- On an underwater thruster, steering links pull on a collar that sits on a stainless carrier. This part holds the collar back against the carrier's shoulder.
- Datum: the collar's front face, forward positive. The collar is aluminium, 40 mm across.
- The carrier has an M28 × 1 thread from 0 to +5 mm; ahead of it, the carrier is 26.4 mm across.
- The propeller's hub turns from +19 mm on.
- The links swing outside a 26 mm radius.
- Load: up to 1 kN forward, when both links push the collar onto its tilt stop.
- Always under water, at times salted. It comes off for service with an ordinary spanner.
- Quantity: 20 a year.

A fine thread that stays wet should have one metal on both sides, so the nut is 316 like the carrier. It is turned, and two flats are milled on it.

It is 5 mm thick, which uses the whole thread: five turns. At 1 kN the thread shears at about 1000 / 212 = 5 MPa, so strength does not decide the thickness.

The outside is 38 mm, 1 mm inside the collar's edge all round. The flats are 36 mm apart, and so only 1 mm deep. That gives an open spanner two faces 12 mm long, and leaves the ring almost whole. The outer edges are chamfered 0.8 mm. There are no slots and no locking tab; threadlocker holds it, and helps to keep stainless from seizing on stainless.

The part in CadQuery (millimetres):

```python
"""Collar nut."""

import cadquery as cq

seat_d = 28
ring_d = 38
ring_t = 5
ring_flats = 36

nut = (
    cq.Workplane("XY")
    .circle(ring_d / 2)
    .extrude(ring_t)
    .edges("%CIRCLE")
    .chamfer(0.8)
    .faces(">Z")
    .workplane()
    .hole(seat_d)
)

# two flats, square to Y
nut = nut.intersect(
    cq.Workplane("XY").box(2 * ring_d, ring_flats, ring_t, centered=(True, True, False))
)

result = nut
```
